To measure how far a small robot drives, a light barrier counts the turns of each motor. Please design the disc that interrupts it. A wheel turn is 39.6 motor turns and should give at least 300 pulses, with light and dark equally long.

Heights are from the motor's front face, radii from its 2 mm knurled shaft. Motor screw heads reach up to 3.2 mm, and the pinion begins at 5.3. The barrier's gap spans heights 3.0 to 6.0; it opens toward the shaft at radius 5.4 and its floor is at 8.1. A dust wall comes down to height 5.2 between radii 4.0 and 5.1. A fixed boss stands at radius 8.2 on the far side.

Speed is up to 13,900 rpm. The disc should help to keep gear dust from the barrier. 100,000 a year.

300 pulses need 300 / 39.6 = 7.6 slots, so eight would just do. I take nine, which gives 356. Each slot spans 20° and so does each bar, for equal light and dark. At the rim a slot is 2.6 mm wide, easy to mould cleanly.

The radius is 7.5 mm. That reaches 2.1 mm into the barrier, with 0.6 mm left to its floor and 0.7 mm to the boss. The slots begin at 5.5 mm, just where the barrier does. Inside that the disc is closed, and with the dust wall 0.5 mm above it, it screens the barrier from the gears.

The disc is 1 mm thick and runs from 3.7 to 4.7 mm, 0.5 mm over the screw heads. A hub of 4.4 mm diameter adds 0.4 mm of length, so the 1.94 mm bore grips 1.4 mm of the knurled shaft and still clears the pinion by 0.2 mm.

It is moulded in black acetal: opaque to the barrier, light, and springy enough for the press fit.

The model, in build123d:

```python
"""Encoder disc. Its lower face lies on z = 0, which is 3.7 mm above the motor's front face; the hub points up, toward the pinion."""

import math
from build123d import *

ROTOR_D = 2
DISC_R, DISC_SLOT_R, DISC_SLOTS, DISC_HUB = 7.5, 5.5, 9, 4.4  # the shut middle covers the pinion
DISC_Z = (-15.9, -16.3, -17.3)  # hub end and the two faces, from the gearbox's mounting face, 21 above the motor's front face
LOW = (Align.CENTER, Align.CENTER, Align.MIN)

hub, face, back = DISC_Z
spread = math.tan(math.pi / DISC_SLOTS / 2)
with BuildPart() as disc:
    with BuildSketch():
        Circle(DISC_R)
        with PolarLocations(0, DISC_SLOTS, 180 / DISC_SLOTS):
            Polygon(*[(r, s * r * spread) for r, s in ((DISC_SLOT_R, -1), (DISC_R + 1, -1), (DISC_R + 1, 1), (DISC_SLOT_R, 1))], align=None, mode=Mode.SUBTRACT)
    extrude(amount=face - back)
    Cylinder(DISC_HUB / 2, hub - back, align=LOW)
    Cylinder(ROTOR_D / 2 - 0.03, hub - back, align=LOW, mode=Mode.SUBTRACT)

result = disc.part
```
